Round the rim of a robot's omni wheel sit rollers that let it slip sideways. This is the running surface of one outer roller of a group. Lengths are along the roller's axis, from the group's middle.

- Wheel: must roll on a circle of 125 mm radius. The roller's axis is 91 mm from the wheel's.
- Core: aluminium, a plain cylinder 47 mm in diameter, from 14.1 to 44 mm. The tread covers its whole length and must never creep on it.
- Load: 165 N steady, 500 N on a jolt, at any point of the length.
- Smooth indoor floors; it should run quietly and grip along the wheel's path.
- 3,200 a year.

For the wheel to roll level, the tread's outline must be the wheel's own circle. Spun about the roller's axis, that arc gives a barrel end: 33.2 mm radius at the inner end and 26.0 mm at the outer. On the 23.5 mm core the rubber is 9.7 mm thick and tapers to 2.5 mm.

Natural rubber grips and runs quietly. It is pressed round the core in the mould and bonded there, so it can't creep as a pushed-on sleeve might. Some thousands of pieces a year carry a small mould.

Two grooves run round the tread, 2 mm wide and 1.5 mm deep, at 24.5 and 34.5 mm. They would lock the piece in a mould that opens along the axis, so this one opens across it. Under the outer groove 4.1 mm of rubber remains.

The model, in CadQuery:

```python
"""Large end tread."""

import math
import cadquery as cq

WHEEL_R = 125
LARGE_R = 91
ROLLER_END = 44
RIB_GROOVES, RIB_GROOVE_W, RIB_GROOVE_DEPTH = (24.5, 34.5), 2, 1.5
LARGE_CORE_D = 47
ROLLER_BUSH = (14, 5, 20, 1)  # outside, length, flange, its thickness
ROLLER_PLAY = 0.3  # beside each bush: it takes up the spread in width of the folded sheet bracket that holds the bushes
FORK_X = 12.8
END_START = FORK_X + ROLLER_BUSH[3] + ROLLER_PLAY

z0, z1 = END_START, ROLLER_END
radius = lambda z: math.sqrt(WHEEL_R ** 2 - z * z) - LARGE_R

grooves = (
    cq.Workplane("XZ")
    .pushPoints([(radius(z), z) for z in RIB_GROOVES])
    .rect(2 * RIB_GROOVE_DEPTH, RIB_GROOVE_W)
    .revolve(360, (0, 0, 0), (0, 1, 0))
)
rubber = (
    cq.Workplane("XZ")
    .moveTo(radius(z0), z0)
    .threePointArc((radius((z0 + z1) / 2), (z0 + z1) / 2), (radius(z1), z1))
    .lineTo(LARGE_CORE_D / 2, z1)
    .lineTo(LARGE_CORE_D / 2, z0)
    .close()
    .revolve(360, (0, 0, 0), (0, 1, 0))
    .cut(grooves)
)

result = rubber
```
